In two of the direct-drive motors of a drone's camera gimbal, a rotating end piece joins shaft, magnet ring and driven link, at up to 0.014 N m; in the harder case it also carries 1.8 N acting 27 mm beyond the link's face. Measured from that face, positive into the link: the link has a 5.00 mm bore at least 2.3 deep; the shaft's 2.52 mm neck runs from a shoulder at -1.4 to +2.0; the steel magnet ring, 21 outside and 19.8 inside, ends at -0.9, with its magnets starting at -1.5; the fixed bearing post reaches -1.7, the windings -1.9; and a shim, 3.05 inside and 4 outside, lies on the bearing's turning inner ring from -1.7 to -1.4, where the end piece bears on it. The motors are open to damp air, and 1,200 pieces are needed a year.

Every working face is round and on one axis, so the bell is turned from 6061-T6 bar.

A 5.04 mm boss, 2.2 long, presses into the link with 0.04 mm of interference. At 0.014 N m its skin carries only 5.6 N. The overhung 1.8 N bends the boss with 49 N mm, about 4 MPa.

The 2.5 mm bore grips the shaft's neck by 0.02 mm. It runs through boss and disc, 3.6 mm long, which keeps the shaft square.

On the motor's side a step of 19.76 mm diameter enters the steel ring with 0.02 mm all round for adhesive, and centres it. The step is 0.5 deep, so it meets the shim, and stops 0.1 short of the magnets and 0.3 short of the fixed post. The flange behind it is 0.9 thick and 23.4 across.

CAD program (CadQuery, mm):

```python
"""Large gimbal bell. The link's face, from which the brief measures, lies at z = 8.5; +z runs into the link."""

import cadquery as cq

BOSS_PRESS = 0.04
SHAFT_NECK = 2.5
LARGE = 21
MOTOR_L = 8.5
BELL_BOSS = (5, 2.2)
SMALL_BEARING, BEARING_AT, MOTOR_SHIM = (3, 6, 2), (0.9, 4.8), 0.3
MOTOR_RING = (2.5, 7.6)

MOTOR_TOP = BEARING_AT[1] + SMALL_BEARING[2]
RING_WALL = 0.6


def gimbal_bell_profile(d):
    """From the boss that goes into the link to the step that takes the ring."""
    spigot, top, rim = (BELL_BOSS[0] + BOSS_PRESS) / 2, MOTOR_L + BELL_BOSS[1], d / 2 + (1.2 if d == LARGE else 0)
    return [(spigot - 0.3, top), (spigot, top - 0.3), (spigot, MOTOR_L), (rim, MOTOR_L), (rim, MOTOR_RING[1]), (d / 2 - RING_WALL - 0.02, MOTOR_RING[1]),
            (d / 2 - RING_WALL - 0.02, MOTOR_TOP + MOTOR_SHIM)]


d = LARGE

line, r = gimbal_bell_profile(d), SHAFT_NECK / 2
bell = (
    cq.Workplane("XZ")
    .polyline([(r, line[0][1]), *line, (r, line[-1][1])])
    .close()
    .revolve(360, (0, 0), (0, 1))
)

result = bell
```
